A cutting disc must be carried on the shaft of a mower's blade motor, running at 2,900 rpm with up to 0.14 N m, and stopped electrically several times a day. The disc gets changed; your part stays on the shaft.

Datum: the disc's upper face, z up, in mm. The motor shaft comes from above, 8 across, and ends at z 1. It has a flat, 7.4 across, along its last 9, and an M4 thread in its end. The disc is 3 thick, with a 10.1 centre hole and three 4.3 holes on a circle of 20. Under it lies a steel plate, 1.5 thick, with a 9 mm hole.

A fixed shield with a 33 mm hole surrounds you from z 7 to 10, where the motor housing begins. Wet clippings get everywhere. We make 30,000 mowers a year, one hub in each.

The hub must run true and hold threads that are undone often, so I turn it from aluminium 6061-T6. Hexagon bar, 27 mm across flats, gives a spanner a hold without milling, and its corners still clear the 33 mm hole.

The bore is blind. An M4 screw from below draws its floor, 3.5 mm thick, up against the end of the shaft. That sets the height exactly and holds the hub on. A set screw from the side presses on the shaft's flat and takes the torque.

Below, a 10 mm spigot, 2.5 mm long, centres the disc. It is shorter than the disc is thick, so the plate clamps the disc and not the spigot. Three M4 threads on the 20 mm circle take the disc's screws, clear of the set screw. The end screw's head fits through the plate's hole, so the disc comes off without loosening the hub. At 9.5 mm high it stays 0.5 mm under the motor housing.

CAD program (CadQuery, mm):

```python
"""Blade hub."""

import math
import cadquery as cq

WALL = 3.0
CUP_Z = 19
SPINDLE_SHAFT = 8
SPINDLE_END = 12
HUB_Z, HUB_HEX, HUB_THICK, HUB_SPIGOT, HUB_SPIGOT_H, HUB_PCD = 9, 27, 9.5, 10, 2.5, 20
HUB_FLOOR = CUP_Z + WALL - SPINDLE_END - HUB_Z
HUB_HOLE = 4.5

spigot = cq.Workplane("XY").circle(HUB_SPIGOT / 2).extrude(-HUB_SPIGOT_H).faces("<Z").edges().chamfer(0.4)
set_screw = cq.Workplane("YZ", origin=(0, 0, HUB_THICK / 2)).circle(4 / 2).extrude(HUB_HEX)  # comes in along x

hub = (
    cq.Workplane("XY")
    .polygon(6, 2 * HUB_HEX / math.sqrt(3))
    .extrude(HUB_THICK)
    .rotate((0, 0, 0), (0, 0, 1), 30)
    .union(spigot)
)

# from the lead-in down to the floor
hub = (
    hub.faces(">Z")
    .workplane(origin=(0, 0, 0))
    .hole(SPINDLE_SHAFT, HUB_THICK - HUB_FLOOR)
    .faces(">Z")
    .edges("%CIRCLE")
    .chamfer(0.4)
)

hub = (
    hub.faces(">Z")
    .workplane(origin=(0, 0, 0))
    .hole(HUB_HOLE)
    .polarArray(HUB_PCD / 2, 60, 360, 3)
    .hole(4)
    .cut(set_screw)
)

result = hub
```
